A charger lead lies beside the pool most of the year with its plug open to splashes and grit. It needs a small cover that stays with the lead.

The plug's barrel is 5.5 mm outside, 9.5 mm long, and open at its tip, where the inner contact lies. Keep that mouth closed; a watertight seal isn't needed. The cover hangs on a 1 mm string tied to the lead. It should push on and pull off with wet fingers, hold by itself while the lead is carried, and survive sun and chlorine. There is no room limit. Make 60,000 a year for as little as possible.

One piece of silicone does it all: it grips without a catch and bears sun and pool water.

The blind hole is 5.1 mm at its mouth and narrows to about 5.0, so it is at least 0.4 mm tight on the barrel. A moulded silicone hole of this size can come out 0.15 mm too wide; even then it is at least 0.25 mm tight. A hole of 5.5 mm, narrowing to about 5.4, would be at most 0.1 mm tight, and a wide one could let the cover drop off while the lead is carried. At 4.5 mm deep it covers the open tip and leaves 1.5 mm of rubber behind it. The rest of the barrel stays bare, which is acceptable since only the mouth must be closed.

The body is a block of 24 x 17 x 6 mm, much larger than the plug, because wet fingers need something to hold. At one end a 2.5 mm hole takes the string, with 7.2 mm of rubber between the two holes against tearing. The sides taper by 5° and the upper edges are rounded, so it leaves a simple two-part press mould without slides.

The model, in FreeCAD:

```python
"""Dust cover."""

import FreeCAD as App
import Part
from FreeCAD import Vector
from math import radians, tan

Z = Vector(0, 0, 1)
DRAFT = 0.7


def slope(angle):
    return tan(radians(angle))


def peg(at, way, d, h, draft=DRAFT):
    """A round boss or core pin that narrows along its way."""
    at = Vector(*at)
    if draft:
        return Part.makeCone(d / 2, d / 2 - h * slope(draft), h, at, way)
    return Part.makeCylinder(d / 2, h, at, way)


def outline(w, l, r, z):
    """A rectangle with round corners, centred on the z axis."""
    x, y = w / 2, l / 2
    cx, cy = x - r, y - r
    return Part.Wire([
        Part.makeLine(Vector(-cx, -y, z), Vector(cx, -y, z)),
        Part.makeCircle(r, Vector(cx, -cy, z), Z, 270, 360),
        Part.makeLine(Vector(x, -cy, z), Vector(x, cy, z)),
        Part.makeCircle(r, Vector(cx, cy, z), Z, 0, 90),
        Part.makeLine(Vector(cx, y, z), Vector(-cx, y, z)),
        Part.makeCircle(r, Vector(-cx, cy, z), Z, 90, 180),
        Part.makeLine(Vector(-x, cy, z), Vector(-x, -cy, z)),
        Part.makeCircle(r, Vector(-cx, -cy, z), Z, 180, 270),
    ])


def pad(w, l, h, r, draft=DRAFT):
    """A block with round corners that stands on z = 0 and narrows upwards."""
    inset = h * slope(draft)
    foot = outline(w, l, r, 0)
    top = outline(w - 2 * inset, l - 2 * inset, r - inset, h)
    return Part.makeLoft([foot, top], True, True)


part = pad(24, 17, 6, 6, 5)
part = part.makeFillet(1.5, [e for e in part.Edges if e.CenterOfMass.z > 5.99])
part = part.cut([peg((4, 0, 6), -Z, 5.1, 4.5), peg((-7, 0, 7), -Z, 2.5, 8, 0)])  # the first grips the plug's barrel of 5.5

result = part
Part.show(result)
```
